A small DC motor drives the first gear of a toy car's gearbox through this part. Distances are from the motor's mounting face.

- Motor shaft: 2 mm, ending at 7 mm. A fine knurl, 2.02 mm across, covers it from 2.5 mm to the end.
- A bearing boss on the motor reaches 1.7 mm.
- Mating wheel: nylon, 30 teeth, module 0.5, 20° pressure angle, profile shift -0.3, centre distance 10 mm. Its teeth lie from 2.1 to 5.1 mm.
- The ratio is 3:1.
- The part is fitted to the motor first and then has to pass through a 6.5 mm hole in the gear case.
- Up to 15,000 rpm, reversing often; 30 mN m at stall.
- 200,000 a year.

Ten teeth follow from the ratio. They get a profile shift of +0.3, which matches the wheel's -0.3 at the 10 mm centre distance and thickens their roots. The tips measure 6.3 mm, so the pinion still passes the 6.5 mm hole.

At stall a tooth carries 30 / 2.5 = 12 N. The harder question is the grip on a 2 mm shaft. Brass holds a press fit where a plastic bore would relax. It also cuts freely and runs well against nylon. The blank is turned, drilled and reamed from bar, then hobbed.

The bore is 2 mm, 0.02 mm under the knurl, with 1 mm of metal left under the tooth roots. The part is 5 mm long and ends flush with the shaft, so it uses all 4.5 mm of knurl and clears the motor's boss by 0.3 mm. A chamfer at the motor end starts it on the shaft.

CAD program (build123d, mm):

```python
"""Pinion. z = 0 is its motor end, 2 mm from the motor's mounting face; z runs toward the shaft's end."""

import math
from build123d import *

DRAFT = 0.6  # degrees, the functions' default; the pinion's teeth and bore have none
STAGES = [(0.5, 10, 30, 0.3), (0.6, 12, 36, 0.3), (1, 12, 34, 0.3)]  # module, pinion's teeth, wheel's teeth, profile shift
BACKLASH = 0.1
PRESSURE_ANGLE = 20
PINION_L = 5
MOTOR_SHAFT = 2


def polar(radius, angle, about=(0, 0)):
    return about[0] + radius * math.cos(math.radians(angle)), about[1] + radius * math.sin(math.radians(angle))


def lean(height, draft=DRAFT):
    return abs(height) * math.tan(math.radians(draft))


def outline(points, radius=0):
    with BuildSketch() as sketch:
        turning = sum(a[0] * b[1] - a[1] * b[0] for a, b in zip(points, points[1:] + points[:1]))
        Polygon(*(points if turning > 0 else points[::-1]), align=None)
        if radius:
            fillet(sketch.vertices(), radius)
    return sketch.sketch


def drafted(sketch, z0, z1, draft=DRAFT, mode=Mode.ADD):
    """Extrudes the sketch from z0 up or down to z1, drawn in by the draft."""
    solid = extrude(sketch, amount=abs(z1 - z0), dir=(0, 0, 1), taper=draft, mode=Mode.PRIVATE)
    add((solid if z1 > z0 else solid.mirror(Plane.XY)).moved(Pos(0, 0, z0)), mode=mode)


def post(at, diameter, root, tip, draft=DRAFT, mode=Mode.ADD):
    """A boss, or a cored hole, along z: it has the diameter at its tip and is wider at its root."""
    plane = Plane((*at, root), z_dir=(0, 0, tip - root))
    if draft:
        add(Solid.make_cone(diameter / 2 + lean(tip - root, draft), diameter / 2, abs(tip - root), plane), mode=mode)
    else:
        add(Solid.make_cylinder(diameter / 2, abs(tip - root), plane), mode=mode)


def hole(at, diameter, z0, z1):
    post(at, diameter, z0, z1, 0, Mode.SUBTRACT)


def turned(points, mode=Mode.ADD, arc=360):
    """Revolves a profile of (radius, z) about z."""
    revolve(Plane.XZ * outline(points), Axis.Z, arc, mode=mode)


def teeth(module, count, shift):
    """An involute spur gear's outline, with a tooth on +x."""
    pitch, angle = module * count / 2, math.radians(PRESSURE_ANGLE)
    base, tip, root = pitch * math.cos(angle), pitch + module * (1 + shift), pitch - module * (1.25 - shift)

    def half_angle(radius):
        roll = math.acos(min(base / radius, 1))
        return math.degrees((math.pi / 2 + 2 * shift * math.tan(angle)) / count - BACKLASH * module / (2 * pitch) + math.tan(angle) - angle - math.tan(roll) + roll)

    start, step = max(base, root + 0.3 * module), 360 / count
    radii = [start, (2 * start + tip) / 3, (start + 2 * tip) / 3, tip]
    foot = half_angle(start) + math.degrees(0.15 * module / root)
    with BuildSketch() as sketch:
        with BuildLine():
            for middle in (k * step for k in range(count)):
                for side in (-1, 1):
                    flank = [polar(radius, middle + side * half_angle(radius)) for radius in radii]
                    Line(polar(root, middle + side * foot), flank[0])
                    Spline(*flank)
                RadiusArc(polar(tip, middle - half_angle(tip)), polar(tip, middle + half_angle(tip)), -tip)
                RadiusArc(polar(root, middle + foot), polar(root, middle + step - foot), -root)
        make_face()
    return sketch.sketch


def pinion_of(stage):
    module, few, _, shift = STAGES[stage]
    return module, few, shift


with BuildPart() as pinion:
    drafted(teeth(*pinion_of(0)), 0, PINION_L, 0)
    hole((0, 0), MOTOR_SHAFT, 0, PINION_L)  # reamed; pressed flush onto the knurl before the motor is fitted, with the shaft's other end on an anvil
    turned([(0, 0), (MOTOR_SHAFT / 2 + 0.2, 0), (0, MOTOR_SHAFT / 2 + 0.2)], Mode.SUBTRACT)  # lead-in

result = pinion.part
```
